The large gear of a toy quadcopter's rotor drive turns the propeller shaft and also takes the propeller's lift. Datum: the lower face of the bronze bush above it, on the shaft's axis, measuring downward.

- Bush: 4 mm outside, 2 mm bore. In flight the gear is pulled up against it with 0.32 N at 5,000 rpm; at rest it drops 0.4 mm.
- Shaft: 1.96 mm, knurled where the gear sits, its end 3 mm down in the middle of that play.
- Pinion: nylon, 9 teeth, module 0.3, 20 degrees, shifted +0.3 module, 9.75 mm away, teeth from 0.1 to 3.1 mm down. Above the teeth it has a 3.4 mm hub.
- Housing: 9 mm radius, floor 3.7 mm down.

A blocked rotor puts 11 mN m through it. It must be light, and it gets wet. Plan for 400,000 a year.

Lift, torque and water all meet in this gear. Acetal slides well on bronze, hardly swells, and moulds to fine teeth.

Centres of 9.75 mm at module 0.3 give 65 teeth in all, so this gear has 56. They are shifted inward by 0.3 module to suit the pinion. Blocked, 11 mN m at 8.4 mm radius is 1.3 N on a face 2 mm wide, which with a form factor of 0.3 is about 7 MPa.

To save mass, the web between hub and rim is only 0.9 mm thick and has six 3.4 mm holes. The hub is 4 mm across and 2.8 high, so it stands 0.8 above the rim. It alone meets the bush, and the rim stays 0.7 mm below the pinion's hub even when lifted. The mould feeds the gear from below, which keeps the gate's mark off that running face.

The bore is 1.94 mm, for the knurl to cut into, with a short lead-in at the top.

CAD program (FreeCAD, mm):

```python
"""Main gear. z = 0 is its lower face, on the shaft's axis, and z points up; the bush's lower face lies at z = 3 in the middle of the play."""

import FreeCAD as App
import Part
from FreeCAD import Vector
from math import acos, cos, pi, radians, sin, tan

DRAFT = 1
MODULE = 0.3
GEAR_TEETH = 56
SHIFT = 0.3
BACKLASH = 0.1
PRESSURE_ANGLE = 20
DEDENDUM = 1.4  # in modules; with the backlash it lets the centres stray by 0.1
GEAR_FACE = 2
GEAR_WEB = 0.9
GEAR_RIM_R = 7
GEAR_HUB_D = 4
GEAR_HUB_L = 2.8
GEAR_HOLES, GEAR_HOLE_D, GEAR_HOLE_R = 6, 3.4, 4.6
BUSH_BORE = 2
SHAFT_D = BUSH_BORE - 0.04


def post(d, start, end, draft):
    """A round post or core pin along z: d across at start, drafted toward end."""
    length = abs(end - start)
    return Part.makeCone(d / 2, d / 2 - length * tan(radians(draft)), length, Vector(0, 0, start), Vector(0, 0, end - start))


def teeth(count, shift, phase):
    """The outline of an involute spur gear; phase, in pitches, turns its first tooth off +x."""
    pitch_r, angle = MODULE * count / 2, radians(PRESSURE_ANGLE)
    base, root, tip = pitch_r * cos(angle), pitch_r - MODULE * (DEDENDUM - shift), pitch_r + MODULE * (1 + min(shift, shift / 2))

    def involute(r):
        a = acos(min(base / r, 1))
        return tan(a) - a

    def half(r):
        return (MODULE * (pi / 2 + 2 * shift * tan(angle)) - BACKLASH / 2) / (2 * pitch_r) + involute(pitch_r) - involute(r)

    start, edges = max(base, root), []
    middle = (start + tip) / 2
    for k in range(count):
        turn = 2 * pi * (k + phase) / count

        def at(r, a):
            return Vector(r * cos(a + turn), r * sin(a + turn), 0)

        if root < base:
            edges.append(Part.LineSegment(at(root, -half(base)), at(base, -half(base))).toShape())
        edges.append(Part.Arc(*[at(r, -half(r)) for r in (start, middle, tip)]).toShape())
        edges.append(Part.Arc(at(tip, -half(tip)), at(tip, 0), at(tip, half(tip))).toShape())
        edges.append(Part.Arc(*[at(r, half(r)) for r in (tip, middle, start)]).toShape())
        if root < base:
            edges.append(Part.LineSegment(at(base, half(base)), at(root, half(base))).toShape())
        edges.append(Part.Arc(at(root, half(start)), at(root, pi / count), at(root, 2 * pi / count - half(start))).toShape())
    return Part.Face(Part.Wire(edges))


gear = teeth(GEAR_TEETH, -SHIFT, 0.5).extrude(Vector(0, 0, GEAR_FACE))
gear = gear.cut(post(2 * GEAR_RIM_R + 0.1, GEAR_FACE, GEAR_WEB, 3))
gear = gear.fuse(post(GEAR_HUB_D, GEAR_WEB, GEAR_HUB_L, DRAFT)).removeSplitter()
for k in range(GEAR_HOLES):
    a = 2 * pi * k / GEAR_HOLES
    gear = gear.cut(Part.makeCylinder(GEAR_HOLE_D / 2, GEAR_HUB_L + 2, Vector(GEAR_HOLE_R * cos(a), GEAR_HOLE_R * sin(a), -1)))
gear = gear.cut(Part.makeCylinder(SHAFT_D / 2 - 0.01, GEAR_HUB_L + 2, Vector(0, 0, -1)))  # the shaft's knurl cuts into it
gear = gear.cut(post(SHAFT_D + 0.3, GEAR_HUB_L, GEAR_HUB_L - 0.3, 35))

result = gear
Part.show(result)
```
